This rod carries the hand's push through the wall of a vacuum gate valve to the ball guide inside. Zero is the guide's end face; positive runs toward the handle.

- Guide: a 6 mm slot, 10 mm deep, then a 5.1 mm hole to a nut bay at −17 mm.
- Two plates, 10.4 mm apart, reach +5 mm. To lock, the rod moves 13 mm further in between them while they spread to 13.9 mm.
- Seals: two 14 x 2.5 mm O-rings, fitted before the rod goes in, guide end first. With the valve open, the inner one sits at 22.4 mm.
- Bush: 14.04 mm bore. With the valve shut, its outer end is at 258 mm.
- Slider: a 24 mm long hub with 10.6 mm bore, starting at 259 mm. It turns 45° on the rod.

Allow 360 N push or pull, 179 mm stroke and 20,000 cycles, at 10⁻⁷ mbar and 120 °C inside. Yearly need: 1,500.

Stainless 303 turns well and can stay bare in the vacuum. The rod is turned, then ground and polished where the O-rings run.

- **Sealing length:** the full 14 mm diameter runs from 20.5 to 259 mm. The inner ring therefore stays on it with the valve open, and so does the bush with it shut.
- **Neck:** the first 13 mm are 10 mm thick, to fit between the plates. A 7.5 mm taper follows. It enters only as they spread, and it also eases the O-rings onto the rod.
- **Guide end:** flats 5.92 mm apart fit the slot, so the turning slider cannot twist the rod loose. The 10 mm shoulder takes the push. An M5 thread takes the pull: 360 N / 14.2 mm² = 25 MPa.
- **Handle end:** a 10 mm journal, 24.2 mm long, gives the hub 0.2 mm of float. A washer tightened against the journal's end by an M6 nut keeps the hub on without clamping it.

The part in CadQuery (millimetres):

```python
"""Shaft. Along Z, from the shoulder that stops the ball guide."""

import cadquery as cq

GUIDE_END = 78
FORK_W = 6
HANDLE_X = 349
HUB = 12
HUB_PLAY = 0.2
SHAFT_D, JOURNAL_D, TANG_L, TAPER_X, TAPER_L = 14, 10, 6, 91, 7.5
STUB_D, STUB_L, TAIL_D, TAIL_L = 5, 18.5, 6, 10  # the shaft's threads
FIT = 0.04  # play of close fits
SHOULDER_Z = HANDLE_X - HUB - GUIDE_END
TAIL_Z = SHOULDER_Z + 2 * HUB + HUB_PLAY


def turned(*points):
    """The solid of a half section, given as (radius, z), about Z."""
    return cq.Workplane("XZ").polyline(points).close().revolve(360, (0, 0), (0, 1))


taper, tip, end = TAPER_X - GUIDE_END, -TANG_L - STUB_L, TAIL_Z + TAIL_L
stub, tail = STUB_D / 2, TAIL_D / 2
shaft = turned((0, tip), (stub - 0.5, tip), (stub, tip + 0.5), (stub, -TANG_L), (JOURNAL_D / 2, -TANG_L), (JOURNAL_D / 2, taper), (SHAFT_D / 2, taper + TAPER_L),
               (SHAFT_D / 2, SHOULDER_Z), (JOURNAL_D / 2, SHOULDER_Z), (JOURNAL_D / 2, TAIL_Z), (tail, TAIL_Z), (tail, end - 0.7), (tail - 0.7, end), (0, end))
flats = (
    cq.Workplane("XY")
    .rarray(1, FORK_W - 2 * FIT + 4, 1, 2)
    .rect(JOURNAL_D, 4)
    .extrude(-TANG_L)
)

result = shaft.cut(flats)
```
